Last gear and axle of a robot vacuum's drive wheel. z = 0 is the gear case's face next to the wheel; z grows away from the wheel.
- Driven by a 12-tooth pinion, module 0.8, profile shift +0.35, 24 away, which spans z 2.2 to 8.2. Reduction 4:1.
- Bronze bushes: bore 8 from z −4 to 2, and bore 4 from 11.2 to 15.2. The case closes at 15.2.
- The wheel's hub sits from −4.2 to −15, in a socket 7.4 across with flats 5.7 apart. A 2.6 thread-forming screw enters from its far end.
- Stall torque 0.8 N m. The robot's whole weight, 40 N, may land on the wheel, centred at z −10.
- Greased inside the case. 100,000 a year.

Stall torque goes through the flats. Taken as a round bar of 5.6, they see 16 x 800 / (π x 5.6³) = 23 MPa in shear. A plastic axle would creep under that, so gear and axle are die cast in one piece of zinc.

The 48 teeth are 5.4 wide and carry 0.8 N m / 19.2 mm = 42 N. A 3 mm web joins them to the axle; the rest of the disc is cored out, with 0.5 fillets in the groove.

The main journal is 7.94 across, in the 8 mm bush. The weight acts 9 from that bush's middle: 360 N mm, or about 7 MPa. The tail journal is 3.94 and ends 0.4 short of the case's end. A collar runs against the main bush. The wheel's end has a tapered 2.4 hole, 9 deep, for the screw. The mould parts in the middle of the teeth.

Both journals are cast 0.3 larger across, and turned parallel to 7.94 and 3.94. With the mould's taper of 0.6° a side, the main one would narrow to 7.81 at the wheel's end of its bush, and bear only on the bush's inner edge, 12 from the weight: 480 N mm, or about 10 MPa. The zinc would stand that, but the bush would wear at its edge and let the wheel lean.

The part in build123d (millimetres):

```python
"""Axle gear. Die cast in one with the axle, which bears the stalled motor and a kerb."""

import math
from build123d import *

DRAFT = 0.6  # degrees, on moulded faces over 3 high
THIN = 2
SIDES = (-1, 1)  # left, right


def polar(r, angle, about=(0, 0)):
    return about[0] + r * math.cos(math.radians(angle)), about[1] + r * math.sin(math.radians(angle))


SHIFT = 0.35
BACKLASH = 0.1
WHEEL_STAGES = [(0.5, 12, 48), (0.7, 12, 48), (0.8, 12, 48)]
CASE_TOP = 13.2


def disc(r, *places):
    with BuildSketch() as sketch:
        with Locations(*(places or [(0, 0)])):
            Circle(r)
    return sketch.sketch


def outline(points, r=0, inset=0):
    """A polygon with corners of radius r, drawn in by inset."""
    if sum(a[0] * b[1] - a[1] * b[0] for a, b in zip(points, [*points[1:], points[0]])) < 0:
        points = points[::-1]
    with BuildSketch() as sketch:
        Polygon(*points, align=None)
        if inset:
            offset(amount=-inset, kind=Kind.INTERSECTION)
        if r:
            fillet(sketch.vertices(), r)
    return sketch.sketch


def block(x0, x1, y0, y1, r=0, inset=0):
    x0, x1, y0, y1 = min(x0, x1) + inset, max(x0, x1) - inset, min(y0, y1) + inset, max(y0, y1) - inset
    return outline([(x0, y0), (x1, y0), (x1, y1), (x0, y1)], r)


def flatted(d, low, high):
    """A round shaft, cut off below y = low and above y = high."""
    with BuildSketch() as sketch:
        Circle(d / 2)
        add(block(-d, d, low, high), mode=Mode.INTERSECT)
    return sketch.sketch


def merged(*sketches, less=(), within=None):
    with BuildSketch() as sketch:
        for item in sketches:
            add(item)
        for item in less:
            add(item, mode=Mode.SUBTRACT)
        if within:
            add(within, mode=Mode.INTERSECT)
    return sketch.sketch


def teeth(stage, wheel):
    """Involute teeth of a stage's pinion or wheel, at 20 degrees, shifted against each other."""
    module, count, shift, alpha = stage[0], stage[2 if wheel else 1], -SHIFT if wheel else SHIFT, math.radians(20)
    pitch = module * count / 2
    base, root, tip = pitch * math.cos(alpha), pitch - module * (1.25 - shift), pitch + module * (1 + shift)
    involute = lambda angle: math.tan(angle) - angle
    half = lambda r: math.degrees((math.pi / 2 + 2 * shift * math.tan(alpha) - BACKLASH) / count + involute(alpha) - involute(math.acos(min(base / r, 1))))
    start = max(base, root)
    flank = (start, (start + tip) / 2, tip)
    edges = []
    for middle in (360 * k / count for k in range(count)):
        edges += [Edge.make_three_point_arc(*(polar(r, middle + way * half(r)) for r in flank)) for way in SIDES]
        edges.append(Edge.make_line(polar(tip, middle - half(tip)), polar(tip, middle + half(tip))))
        edges.append(Edge.make_line(polar(root, middle + half(start)), polar(root, middle + 360 / count - half(start))))
        if root < start:
            edges += [Edge.make_line(*(polar(r, middle + way * half(start)) for r in (root, start))) for way in SIDES]
    return Face(Wire(edges))


def drafted(sketch, z0, z1, draft=None):
    """The sketch at z0, drawn to z1 and narrowing on the way."""
    draft = DRAFT * (abs(z1 - z0) > 3.01) if draft is None else draft
    solids = [Solid.extrude(Pos(0, 0, z0) * face, (0, 0, z1 - z0)) for face in sketch.faces()]
    sides = lambda solid: [face for face in solid.faces() if abs(face.normal_at().Z) < 0.5]
    return Compound([solid.draft(sides(solid), Plane((0, 0, z0), z_dir=(0, 0, z1 - z0)), draft) if draft else solid for solid in solids])


def pad(sketch, z0, z1, draft=None, mode=Mode.ADD):
    add(drafted(sketch, z0, z1, draft).solids(), mode=mode)


def pocket(sketch, z0, z1, draft=None):
    pad(sketch, z0, z1, draft, Mode.SUBTRACT)


with BuildPart() as part:
    pad(teeth(WHEEL_STAGES[2], True), 5.1, 2.4)
    pad(teeth(WHEEL_STAGES[2], True), 5.1, 7.8)
    pocket(merged(disc(15.5), less=[disc(4)]), 7.8, 5.4)
    fillet(part.edges().filter_by_position(Axis.Z, 5.3, 5.5), 0.5)
    pad(disc(5.5), 2.4, THIN + 0.1)
    pad(disc(3.97), THIN + 0.1, -4.2, 0)  # both journals are cast 0.3 larger across, and turned parallel
    pad(flatted(7.3, -2.8, 2.8), -4.2, -15)
    pad(disc(3.2), 7.8, CASE_TOP - 2.15)
    pad(disc(1.97), CASE_TOP - 2.15, CASE_TOP + THIN - 0.4, 0)
    chamfer(part.edges().group_by(Axis.Z)[-1], 0.3)
    pocket(disc(1.2), -15, -6, 1.5)

result = part.part
```
